An elastic joint is needed between the sole spring of a prosthetic foot and the forefoot spring above it, on the medial side of a central slit. x is from the toe tip, y from the centreline, heights from the ground.

- Sole's top: 5.7 mm high at x 41, 4.2 at x 75, 5.0 at x 94.
- Spring's underside: 8.7 mm at x 35, 6.9 at x 60, 8.0 at x 79.
- The slit is 3.8 mm wide to x 63 and 2 mm from x 67.
- Posts of up to 3.9 mm cross the gap at x 54 and 70, y 13, and hold it.
- The sole has an oval opening at x 81, y 11.5, 3.5 mm along x and 9.5 mm along y, and 2 mm holes at x 42, y 7 and x 81.5, y 19.7. All widen downwards at 60°, the oval to 5.5 by 11.5 mm and the holes to 3.2 mm.
- The toe presses with 1,729 N, shared with a second joint across the slit. Heel strike pulls this one with about 400 N.
- It tilts 3° each way.
- No screws; water on all sides.

Sole and spring are both curved, and a ready-made pad's glue lines would have to make up every error between them. I cast the joint in place instead, from two-part polyurethane rubber. It fills the gap exactly and bonds to both primed faces as it cures.

Resin enters through the oval opening and air leaves by the two small holes. What sets in their countersinks forms rivet heads, which help the bond when heel strike pulls. The heads end 0.3 mm inside the sole, so they do not stand proud.

The pad runs from x 35 to about x 87 and is flush with the slit, where a blade in the casting form keeps the two sides apart. Front, flank and rear are one hollow of 2.3 mm radius, which spreads to a foot on the sole. That foot is kept 0.6 mm thick, because it would otherwise feather out to nothing.

CAD program (CadQuery, mm):

```python
"""Medial lower pad. The resin as it has set in its form, between the sole and the lower spring."""

import math
import cadquery as cq

SLOPE = 20
CLAMP_X, CLAMP_Z = 204.5, 52.2  # the clamp that holds the forefoot spring's rear end; its x runs up the slope
UPPER_T = 3.3
SPACER_T = 2.5
LOWER_T = 5.2
LOWER_TOP_Z = -UPPER_T - SPACER_T
LOWER_UNDER_Z = LOWER_TOP_Z - LOWER_T
SLIT_W, SLIT_MOUTH = 2, 3.8
SLIT_STEP, SLIT_STEP_L = 63, 4
BALL, HEEL = (75, 0), (221, 7.8)  # where it meets the ground
BASE_UNDER = [(-1, 8.4), (19, 4.5), (41, 1.7), BALL, (94, 0.8), (117, 3.5), (140, 7.8), (155, 10.2), (172, 11.1), (193, 9.7), (208, 8.3), HEEL, (236, 9.3)]
BASE_TOP = [(-1, 12), (19, 8.4), (41, 5.7), (75, 4.2), (94, 5), (117, 7.4), (140, 11.1), (155, 13.4), (172, 14.2), (193, 12.6), (208, 10.8), (221, 9.9), (236, 11.1)]
BASE_SLIT_END = 136
PORT_X, PORT_Y, PORT_L, PORT_W, PORT_THROAT = 81, 11.5, 11.5, 5.5, 3.5
VENTS, VENT_D, VENT_MOUTH = [(42, 7), (81.5, 19.7)], 2, 3.2
COUNTERSINK = 60
HEAD_SUNK = 0.3  # the heads end so far inside the sole
LOWER_TOP = [(35, 11.7), (60, 10.1), (79, 11.5), (109, 16.3), (139, 23.8)]
LOWER_UNDER = [(35, 8.7), (60, 6.9), (79, 8), (109, 12.7), (139, 19.5), (160, 25.5)]
UPPER_FLAT, LOWER_FLAT = -36, -22  # from here back the springs lie straight in the clamp
LOWER_PAD_FOOT = [(35, 0), (35.7, 8), (38, 16), (40.5, 20.5), (45, 23.1), (52, 24.4), (62, 25.5), (72, 26.2), (80, 26.3), (85.2, 24.6), (87.2, 19.5), (87.2, 14), (87.2, 7), (87.2, 0)]
HOLLOW_R, FOOT_T = 2.3, 0.6  # the foot would feather out
POSTS = [(54, 13), (70, 13)]
POST_D = 3.9
POST_DRAFT = 0.6
SOCKET_DEPTH = 1.2
FAR = 60  # how far tool bodies reach past the piece


def on_clamp(x, z):
    """A point of the clamp's frame as (x, z) in the foot's."""
    c, s = math.cos(math.radians(SLOPE)), math.sin(math.radians(SLOPE))
    return CLAMP_X + x * c - z * s, CLAMP_Z + x * s + z * c


def face_line(span, flat=None, z=None):
    """One face of a spring from the side: a smooth free span that, on a forefoot spring, runs out straight into the clamp."""
    points = [cq.Vector(px, 0, pz) for px, pz in span]
    free = cq.Edge.makeSpline(points)
    if flat is None:
        return free
    x_root, z_root = on_clamp(flat, z)
    slope = cq.Vector(math.cos(math.radians(SLOPE)), 0, math.sin(math.radians(SLOPE)))
    return cq.Edge.makeSpline(points + [cq.Vector(x_root, 0, z_root)], tangents=[free.tangentAt(0), slope])


BASE_FACES = face_line(BASE_UNDER), face_line(BASE_TOP)
LOWER_FACES = face_line(LOWER_UNDER, LOWER_FLAT, LOWER_UNDER_Z), face_line(LOWER_TOP, UPPER_FLAT, LOWER_TOP_Z)


def between(under, top):
    """The side view of what lies between two faces."""
    return cq.Wire.assembleEdges([
        under,
        cq.Edge.makeLine(under.endPoint(), top.endPoint()),
        top,
        cq.Edge.makeLine(top.startPoint(), under.startPoint()),
    ])


def height(line, x):
    """The z of a face at x."""
    low, high = 0.0, 1.0
    for _ in range(40):
        middle = (low + high) / 2
        if line.positionAt(middle).x < x:
            low = middle
        else:
            high = middle
    return line.positionAt(low).z


def slit_outline(start, step, end):
    """A slit: wide at the toe, narrow behind the step."""
    wide, narrow = SLIT_MOUTH / 2, SLIT_W / 2
    half = [(start, wide), (step, wide), (step + SLIT_STEP_L, narrow), (end, narrow)]
    return [(x, -y) for x, y in half] + half[::-1]


def sunk_section(x, throat, mouth):
    """Half a section through a countersunk opening in the sole at x, from under the sole to just over it."""
    under, top = (height(face, x) for face in BASE_FACES)
    flare = math.tan(math.radians(COUNTERSINK / 2))
    return [(0, under - 1), (mouth / 2 + flare, under - 1), (throat / 2, under + (mouth - throat) / 2 / flare), (throat / 2, top + 0.5), (0, top + 0.5)]


def round_room(x, y, half):
    return cq.Workplane("XZ", origin=(x, y, 0)).polyline(half).close().revolve(360, (0, 0, 0), (0, 1, 0))


def port_room():
    half, straight = sunk_section(PORT_X, PORT_THROAT, PORT_W), (PORT_L - PORT_W) / 2
    flank = half[1:4]
    port = (
        cq.Workplane("XZ", origin=(PORT_X, PORT_Y, 0))
        .polyline(flank + [(-x, z) for x, z in flank[::-1]])
        .close()
        .extrude(straight, both=True)
    )
    for y in (PORT_Y - straight, PORT_Y + straight):
        port = port.union(round_room(PORT_X, y, half))
    return port


def vent_room(x, y):
    return round_room(x, y, sunk_section(x, VENT_D, VENT_MOUTH))


def socket_z(x):
    return height(BASE_FACES[1], x) - SOCKET_DEPTH


def post(x, y):
    """A post that crosses the gap, from its socket's floor in the sole to 1 mm above the forefoot spring."""
    length = height(LOWER_FACES[1], x) + 1 - socket_z(x)
    pin = cq.Solid.makeCone(
        POST_D / 2 - length * math.tan(math.radians(POST_DRAFT)),
        POST_D / 2,
        length,
        cq.Vector(x, y, socket_z(x)),
        cq.Vector(0, 0, 1),
    )
    return cq.Workplane(obj=pin)


slit = cq.Workplane("XY").polyline(slit_outline(-1, SLIT_STEP, BASE_SLIT_END)).close().extrude(FAR)
gap = cq.Workplane("XZ").add(between(BASE_FACES[1], LOWER_FACES[0])).toPending().extrude(FAR, both=True)
pad = cq.Workplane("XY").spline(LOWER_PAD_FOOT).close().extrude(FAR).cut(slit).intersect(gap)

path = cq.Edge.makeSpline([cq.Vector(x, y, height(BASE_FACES[1], x) + FOOT_T + HOLLOW_R) for x, y in LOWER_PAD_FOOT])
hollow = (
    cq.Workplane(cq.Plane(origin=path.startPoint(), xDir=(-1, 0, 0), normal=path.tangentAt(0)))
    .circle(HOLLOW_R)
    .sweep(path)
)
pad = pad.cut(hollow)

pad = pad.union(port_room())
for x, y in VENTS:
    pad = pad.union(vent_room(x, y))

below = (
    cq.Workplane("XZ")
    .spline([(x, z + HEAD_SUNK) for x, z in BASE_UNDER])
    .lineTo(BASE_UNDER[-1][0], -FAR)
    .lineTo(BASE_UNDER[0][0], -FAR)
    .close()
    .extrude(FAR, both=True)
)
pad = pad.cut(below)

for x, y in POSTS:
    pad = pad.cut(post(x, y))

result = pad
```
